Two soldering irons stand side by side in a narrow V, and this plate holds them to the robot's head. An operator resets their spacing by hand.

Datum: the midpoint between the tips; x across, heights upward.

- Head: a flat hanger behind the plate, 26 mm wide, with M5 threads at x = 0, heights 115 and 133. Its 4 mm dowels stand at (−8, 110) and (8, 138).
- Irons: each has a holder in front, with two M4 threads on the iron's line, 114 and 134 mm from its tip. The M4 screws come from behind; their heads are 7 mm across.
- Tips: 20 to 50 mm apart at the same height, each iron leaning outward 6°. The lean should also adjust to about 12°.
- Load: 6 N up each iron when soldering, about 21 N sideways for each when the robot hits a stop.
- 300 a year.

The tips must stay level while their spacing changes, so each iron moves in two level slots rather than along an arc. The slots are 4.5 mm wide and give 31.5 mm of travel. At 6° of lean the outer end puts the tips 74 mm apart and the inner end would allow 11 mm. The irons' own fittings meet at 16 mm, so the range still passes both limits.

The slots start where a 7 mm screw head just clears the 26 mm hanger. The lean comes from their play. Two screws 20 mm apart stand 19.9 mm apart in height at 6° and 19.4 mm at 14°, and the 0.5 mm of play takes up the difference. The slots' outer ends limit the lean too. With 24.5 mm of travel, which is enough at 6°, the tips would reach only 32 mm apart at 12°, and at 50 mm the irons would lean no more than 8°. For 12° over the whole range, the upper slots reach 9 mm further out than that and the lower ones 7 mm.

The outline follows arcs 105 and 146 mm from the tips, which leaves 4 mm of metal beyond the upper slots' ends, 3 mm beyond the lower ones' and 5.1 mm above the upper dowel. The loads are small, so 6 mm of 6061 is ample. One dowel has a round hole and the other a short slot, so the plate comes back to the same place. It is drilled and reamed first, then milled to shape.

The model, in build123d:

```python
"""Arc bracket. Lies flat, y up: the midpoint between the tips is at x = 0, y = 222, and z = 0 is the back face, against the hanger. Each iron slides in two level slots, whose play lets it lean up to 14 degrees. At 6 degrees the tips are set 16 to 74 apart, and down to 8 with more lean; at 12 degrees they reach 50."""

import math
from build123d import *

UP = (0, 0, 1)
SIDES = (-1, 1)
CLEARANCE = {3: 3.4, 4: 4.5, 5: 5.5, 6: 6.6, 8: 9, 10: 11}
LEAD_IN = 0.5
SLOT_PLAY = 0.02
TIP_X, TIP_Z, LEAN = 11, 222, 6
ARC_T, ARC_RS, ARC_END, ARC_SCREW_ZS = 6, (105, 146), 21, (337, 355)
HOLDER_SCREW_ZS, SLOT_TIP_XS = (114, 134), ((5.5, 37), (5.5, 39))  # where a tip stands, at 6 degrees, with its iron at either end of the lower and the upper slot; the outer ends allow 12 degrees with the tips 50 apart
ARC_PINS = [(s * 8, sum(ARC_SCREW_ZS) / 2 + s * 14) for s in SIDES]
ON_BASE = (Align.CENTER, Align.CENTER, Align.MIN)


def holes(points, way, d, depth, point=False, mouth=0):
    """Holes from points along way; point: they end in the drill's cone; mouth: diameter of a 90 degree countersink."""
    with Locations(*[Plane(p, z_dir=way) for p in points]):
        Cylinder(d / 2, depth, align=ON_BASE, mode=Mode.SUBTRACT)
        if mouth:
            Cone(mouth / 2, d / 2, (mouth - d) / 2, align=ON_BASE, mode=Mode.SUBTRACT)
        if point:
            with Locations((0, 0, depth)):
                Cone(d / 2, 0, d / 2 / math.tan(math.radians(70)), align=ON_BASE, mode=Mode.SUBTRACT)


def fitted(points, way, d, depth, blind=0):
    """Reamed or bored to size, with a lead-in; blind: how much deeper a blind one is drilled."""
    if blind:
        holes(points, way, round(d - 0.25, 1), depth + blind, point=True)
    holes(points, way, d, depth, mouth=d + 2 * LEAD_IN)


def dowelled(pair, way, d, depth, blind=0):
    """For two dowels: a reamed hole that locates, and a slot in line with it that only clocks."""
    hole, slot = map(Vector, pair)
    fitted([hole], way, d, depth, blind)
    with BuildSketch(Plane(slot, x_dir=slot - hole, z_dir=way)) as plan:
        SlotCenterToCenter(2, d + SLOT_PLAY)
    extrude(plan.sketch, amount=depth, mode=Mode.SUBTRACT)


def level(points, z):
    return [(x, y, z) for x, y in points]


def corners(sketch, *points):
    return [sketch.vertices().sort_by_distance((*p, 0))[0] for p in points]


def about_tip(side, r, angle, tip_x=TIP_X):
    return (side * (tip_x + r * math.sin(math.radians(angle))), TIP_Z + r * math.cos(math.radians(angle)))


with BuildPart() as bracket:
    with BuildSketch() as plan:
        with BuildLine():
            for r in ARC_RS:
                Line(about_tip(-1, r, 0), about_tip(1, r, 0))
                for s in SIDES:
                    ThreePointArc(*[about_tip(s, r, a) for a in (0, ARC_END / 2, ARC_END)])
            for s in SIDES:
                Line(*[about_tip(s, r, ARC_END) for r in ARC_RS])
        make_face()
        fillet(corners(plan, *[about_tip(s, r, ARC_END) for s in SIDES for r in ARC_RS]), 4)
        for s in SIDES:
            for r, ends in zip(HOLDER_SCREW_ZS, SLOT_TIP_XS):
                with Locations(about_tip(s, r, LEAN, sum(ends) / 2)):
                    SlotCenterToCenter(ends[1] - ends[0], CLEARANCE[4], mode=Mode.SUBTRACT)
    extrude(amount=ARC_T)
    holes([(0, z, 0) for z in ARC_SCREW_ZS], UP, CLEARANCE[5], ARC_T)
    dowelled(level(ARC_PINS, 0), UP, 4, ARC_T)

result = bracket.part
```
